- Half of the rolling barrel of a cat toy; it turns on the rim of a fixed clear window.
- Datum: barrel centre, z toward this half's end.
- Window rim: 29.6 mm across, from a shoulder at z = 17.2 out to 19.6. The barrel needs 0.2 mm of end play each way.
- Fixed core inside: 16.2 mm radius at the shoulder, 21.15 mm near the middle.
- Rubber tread outside: it needs a barrel surface of 24.8 mm radius in the middle, 15.9 mm at z = 20.
- The other half meets this one at z = 0. A joining ring, 45.7 mm across and reaching to z = 4.4, has three 9 mm barbs that catch at z = 2.7, and six lugs 3 mm wide that reach z = 1.4 and 24.6 mm radius. Barbs and lugs are evenly spaced, each barb midway between two lugs.
- 455 rpm, about 0.4 N on the bearing, grease, some hair and grit, 0.8 m falls.
- 300,000 a year, at a low price.

Speed at the rim is 47.6 rad/s × 14.8 mm = 0.7 m/s under a very light load, so the shell can be its own bearing. I mould it in ABS, which has a tread over it against knocks.

The wall is 1.2 mm and follows the tread's arc. The bearing is 29.9 mm across, a radial gap of 0.15 mm, and starts at z = 17.4 to give the end play. Six grooves, 0.35 mm deep, hold grease and catch grit. They stop 0.8 mm before the outer end, so the grease stays in.

Three windows, 9.4 mm wide, take the joining ring's barbs. They run up the dome so far that the two mould halves meet inside them, which forms the catches without slides. Six notches in the rim, 3.4 mm wide and 1.5 mm deep, take the lugs and with them the drive.

CAD program (CadQuery, mm):

```python
"""Plain shell."""

import math
import cadquery as cq

DRAFT = 0.5
LEAD_IN = 0.3
BLEND_R = 0.35  # in the inside corners of mouldings
RUNNING_GAP = 0.1  # on the radius, as a base; this bearing takes 1.5 times it, has a grease for plastics, and runs at 0.01 MPa and 0.7 m/s
END_PLAY = 0.2  # of the barrel, each way
BARREL_R = 27
BARREL_END = 21.5
BARREL_END_R = 17.5
CROWN_R = (BARREL_END**2 + (BARREL_R - BARREL_END_R) ** 2) / (2 * (BARREL_R - BARREL_END_R))
TREAD_DEPTH = 2.2
PLAIN_DEPTH = 3.4
SHELL_END = 20
RIM_R, CATCH_Z, BARB_WINDOW_END = 23, 2.6, 11
KEYS = 6
KEY_W = 3
KEY_L = 2.8
SNAP_RING_HALF = 4.4
RING_BARBS = 3
RING_BARB_W = 9
GREASE_GROOVES, GREASE_GROOVE_W, GREASE_GROOVE_DEPTH = 6, 1.5, 0.35
WINDOW_R = 14.8
SHOULDER_Z = -17.2  # of the window, whose own z runs the other way; here the shoulder is at z = 17.2


def barrel_r(z, depth=0):
    """Radius at z of the surface that lies this deep under the rib crests."""
    return math.sqrt((CROWN_R - depth) ** 2 - z**2) - (CROWN_R - BARREL_R)


def rim_notches():
    """Notches in a shell's rim, which the lugs of the snap ring fill."""
    return (
        cq.Workplane("XY")
        .polarArray(RIM_R + 0.7, 180 / KEYS, 360, KEYS)
        .rect(5, KEY_W + 0.4)
        .extrude(KEY_L / 2 + RUNNING_GAP, taper=4)
    )


def barb_windows(outer):
    """The outer or the inner part of a shell's windows for the snap ring. They run so far up the dome that the mould's halves meet in them, on a cone."""
    cone = (
        cq.Workplane("XZ")
        .polyline([
            (0, CATCH_Z),
            (RIM_R - 0.05, CATCH_Z),
            (barrel_r(BARB_WINDOW_END, TREAD_DEPTH) + 0.05, BARB_WINDOW_END),
            (0, BARB_WINDOW_END),
        ])
        .close()
        .revolve(360, (0, 0), (0, 1))
    )
    windows = (
        cq.Workplane("XY", origin=(0, 0, CATCH_Z))
        .polarArray(RIM_R - 1, 0, 360, RING_BARBS)
        .rect(8, RING_BARB_W + 0.4)
        .extrude(BARB_WINDOW_END - CATCH_Z, taper=-DRAFT if outer else DRAFT)
    )
    return windows.cut(cone) if outer else windows.intersect(cone)


def outer_shell(depth, *end):
    """Half of the barrel, from its rim at z = 0; depth: of its inside; end: the outline of its bearing end, from outside to inside."""
    seat_z = SNAP_RING_HALF + 0.4
    dome_z = seat_z + 1.5
    outer_mid_z, inner_mid_z = SHELL_END / 2, (end[-1][1] + dome_z) / 2
    return (
        cq.Workplane("XZ")
        .moveTo(RIM_R + 0.4, 0)
        .lineTo(barrel_r(0, TREAD_DEPTH), 0)
        .threePointArc((barrel_r(outer_mid_z, TREAD_DEPTH), outer_mid_z), (barrel_r(SHELL_END, TREAD_DEPTH), SHELL_END))
        .polyline(end, includeCurrent=True)
        .threePointArc((barrel_r(inner_mid_z, depth), inner_mid_z), (barrel_r(dome_z, depth), dome_z))
        .lineTo(RIM_R - 0.02, seat_z)
        .lineTo(RIM_R + 0.04, 0.6)
        .close()
        .revolve(360, (0, 0), (0, 1))
        .cut(rim_notches())
        .cut(barb_windows(outer=True))
        .cut(barb_windows(outer=False))
    )


bore_r, thrust_z = WINDOW_R + 1.5 * RUNNING_GAP, END_PLAY - SHOULDER_Z
corner = (barrel_r(thrust_z, PLAIN_DEPTH), thrust_z)
shell = (
    outer_shell(PLAIN_DEPTH, (bore_r, SHELL_END), (bore_r, thrust_z + LEAD_IN), (bore_r + LEAD_IN, thrust_z), corner)
    .edges("%CIRCLE")
    .filter(lambda e: abs(e.radius() - corner[0]) < 0.001)
    .fillet(BLEND_R)
)

# Grooves hold the bearing's grease and catch grit; they are shut toward the outside
grooves = (
    cq.Workplane("XY", origin=(0, 0, thrust_z))
    .polarArray(bore_r + GREASE_GROOVE_DEPTH - GREASE_GROOVE_W / 2, 0, 360, GREASE_GROOVES)
    .circle(GREASE_GROOVE_W / 2)
    .extrude(SHELL_END - 0.8 - thrust_z)
)

result = shell.cut(grooves)
```
